The lever of a hand tube bender needs something to rest on that also gives way. A return spring holds the lever against it. When the fitter pulls the lever outward by 20°, it must yield and then push the lever back.

Datum: the middle of a flat seat in the body, which has a blind hole 5 mm wide and 4 mm deep. At rest the flat face of the lever's head, 14.5 mm wide over its rounded edges, is parallel to the seat and 14.5 mm from it. The lever's pivot is 22 mm from the seat and 9 mm to one side; on that side the seat ends 8 mm from the datum. At 20° the face has come 3.8 mm closer on the axis. The buffer may cost the hand 25 N at most, 150 mm from the pivot. It should soften the blow of a lever that slips. Grease and compressor oil reach it. Quantity: 8,000 a year.

Oil and grease rule out natural rubber, so this is NBR, compression moulded at 80 Shore A.

It is a plug 14.8 mm long, 0.3 mm more than the gap, so the lever rests without rattling. The diameter runs from 12 mm at the seat to 11 mm at the tip. That gives about 65 N/mm at first, but rubber stiffens as it is squeezed. At full swing it is squeezed 4.1 mm, to 0.726 of its length, and pushes with some 375 N: 65 × 14.8 / 3 × (1 / 0.726² − 0.726). At 9 to 12 mm from the pivot the hand feels 23 to 30 N, up to 5 N over the limit. Before it is made, the rubber must change to 70 Shore A: about 39 N/mm at first, some 225 N at full swing, and 14 to 18 N at the hand.

The same squeeze takes up about 0.7 J, or 0.4 J at 70 Shore A, which softens a slipping lever but will not stop a hard one alone.

A 5.4 mm stem, 3.5 mm long with a tapered lead, presses into the 5 mm hole and holds by its own squeeze. The mould parts at the shoulder between plug and stem, where flash does no harm.

The model, in CadQuery:

```python
"""Rest buffer. NBR of 80 Shore A: about 65 N/mm. Origin: its seat; +z points to the lever"""

import cadquery as cq

BUFFER_L = 14.8
BUFFER_D = 12
BUFFER_TIP = 11
STEM_HOLE = 5
STEM_L = 3.5

stem = STEM_HOLE / 2 + 0.2
buffer = (
    cq.Workplane("XZ")
    .polyline([
        (0, -STEM_L),
        (stem - 0.6, -STEM_L),
        (stem, 1 - STEM_L),
        (stem, 0),
        (BUFFER_D / 2, 0),
        (BUFFER_TIP / 2, BUFFER_L),
        (0, BUFFER_L),
    ])
    .close()
    .revolve(360, (0, 0, 0), (0, 1, 0))
)
buffer = buffer.edges("%CIRCLE").filter(lambda e: e.Center().z < -STEM_L / 2).fillet(0.5)
buffer = buffer.edges(">Z").fillet(0.8)

result = buffer
```
